- Distance piece between a tricycle's mudguard bracket and its brake caliper plate, beside the front wheel's knuckle.
- Datum: front axle centre; x rearward, y up.
- Two M10 screws pass through the plate, this piece and the bracket into the knuckle, at (-10, -26) and (44, -26).
- On the plate's inboard side two M6 screw heads stand 6 mm proud, above this piece. They are centred at (39, 7) and (55, 55), and must not touch the bracket, which has a 12.8 mm hole opposite each. From 50 mm out from the axle, upward and rearward, the bracket leans 7 degrees toward the plate, which brings it 3.3 mm nearer at the upper head's middle.
- The axle's 32 mm recess in the knuckle must stay uncovered; the knuckle's lower edge is near y = -36 and its rear edge at x = 57.
- Load: 2.2 kN at the brake pads, passed on by the clamped faces.
- Road spray and brake dust.
- 600 a year.

This piece only has to keep two faces parallel and carry the screws' clamping force, so a length of stock flat bar will do. I use S355, 19.05 x 9.525 mm, sawn to 78 mm, drilled, tumbled and zinc plated.

The 9.525 mm thickness gives the lower M6 head 3.5 mm of clearance from the bracket. At the upper head the bracket's lean leaves only 0.2 mm at the middle, and the head's outer edge dips 0.4 mm into the bracket's 12.8 mm hole. It clears the hole's edge by about 1 mm. The bar's thickness also sets the caliper's place over the brake disc, so the bar must not be made thinner. The 19.05 mm height fits between the axle's recess, which ends at y = -16, and the knuckle's lower edge, so the bar's sides need no machining.

Both holes are 10.5 mm, 54 mm apart and 12 mm from the ends. They are plain clearance holes, because the knuckle has the threads. One solid bar under both screws gives the plate a long seat, which resists the brake's turning pull better than two loose sleeves would. With no thread or close fit, it can be plated without masking.

The part in CadQuery (millimetres):

```python
"""Caliper block."""

import cadquery as cq

BLOCK_T, BLOCK_H, BLOCK_Y, BLOCK_Z = 9.525, 19.05, (-22, 56), -26
BLOCK_HOLE = 10.5
BLOCK_HOLES = [(-10, BLOCK_Z), (44, BLOCK_Z)]

result = (
    cq.Workplane("XY")
    .center((BLOCK_Y[0] + BLOCK_Y[1]) / 2, BLOCK_Z)
    .rect(BLOCK_Y[1] - BLOCK_Y[0], BLOCK_H)
    .extrude(BLOCK_T / 2, both=True)
    .cut(
        cq.Workplane("XY")
        .pushPoints(BLOCK_HOLES)
        .circle(BLOCK_HOLE / 2)
        .extrude(BLOCK_T, both=True)
    )
)
```
